- A disc that spins with a spindle and keeps drops of resist and acetone from the lip seal under it.
- Datum: the upper face of the spindle's 14 mm shoulder; heights up.
- The spindle above the shoulder is 11.96 in diameter.
- A fixed chimney round the seal: 26 outside, 22 inside, top at +2.5. The seal in it ends at -1. The roof outside it falls from 0 at the chimney to -1 at 42 diameter.
- The chuck's hub, 20 in diameter, ends at +6.
- A fixed neck of 46 bore surrounds it all.
- Up to 8,000 rpm. The only load is its own spin.
- No liquid may creep down along the spindle.
- It stays in place for years between 10 and 35 °C.
- 300 a year.

PTFE stands resist and acetone, and dried resist peels off it. Its weakness is creep, so a press fit alone would loosen. The bore of 11.9 grips the 11.96 spindle at first. A groove of 13.6 diameter inside it takes a 12 x 1 O-ring, squeezed by about a fifth, which goes on gripping and sealing.

The 17 mm hub stands on the shoulder and holds the disc's underside at +3.5, 1 mm above the chimney. The disc is 36 wide, 5 mm clear of the neck. Its top, at +5.5, stays 0.5 under the chuck's hub and slopes down to the rim, so liquid runs outward.

A skirt 1.5 thick hangs 2.5 mm down, past the chimney's top and 3.5 mm outside it. Drops that fall at rest land on the roof outside the chimney.

The rim moves at 15 m/s; 2,200 kg/m³ x 15² gives 0.5 MPa, which PTFE bears easily. It is turned from bar.

The model, in FreeCAD:

```python
"""Splash collar. Origin: the middle of its disc's underside. The disc throws drops off; at rest they fall from its skirt, outside the seal's chimney."""

import FreeCAD as App
import Part
from FreeCAD import Vector

EDGE_BREAK = 0.3
HUB_D = 20
SPLASH_D, SPLASH_BORE, SPLASH_H, SPLASH_RIM = 36, 11.9, 2, 1.5
SPLASH_HUB_D, SPLASH_HUB_L = 17, 3.5  # stands on the spindle's shoulder
SKIRT_T, SKIRT_L = 1.5, 2.5  # hangs round the seal's chimney
SPLASH_RING_DOWN = 1
SPLASH_GROOVE_D, SPLASH_GROOVE_W = 13.6, 1.3  # squeezes the 12 x 1 O-ring by about a fifth

bore, hub, rim = SPLASH_BORE / 2, SPLASH_HUB_D / 2, SPLASH_D / 2
groove = SPLASH_GROOVE_D / 2
groove_top = -SPLASH_RING_DOWN + SPLASH_GROOVE_W / 2
groove_bottom = -SPLASH_RING_DOWN - SPLASH_GROOVE_W / 2

points = [
    (bore + EDGE_BREAK, -SPLASH_HUB_L), (hub - EDGE_BREAK, -SPLASH_HUB_L), (hub, -SPLASH_HUB_L + EDGE_BREAK),
    (hub, 0), (rim - SKIRT_T, 0), (rim - SKIRT_T, -SKIRT_L), (rim, -SKIRT_L),
    (rim, SPLASH_RIM), (HUB_D / 2, SPLASH_H), (bore, SPLASH_H),
    (bore, groove_top), (groove, groove_top), (groove, groove_bottom), (bore, groove_bottom),
    (bore, -SPLASH_HUB_L + EDGE_BREAK),
]
section = Part.Face(Part.makePolygon([Vector(x, 0, z) for x, z in points + points[:1]]))
collar = section.revolve(Vector(0, 0, 0), Vector(0, 0, 1), 360)

result = collar
Part.show(result)
```
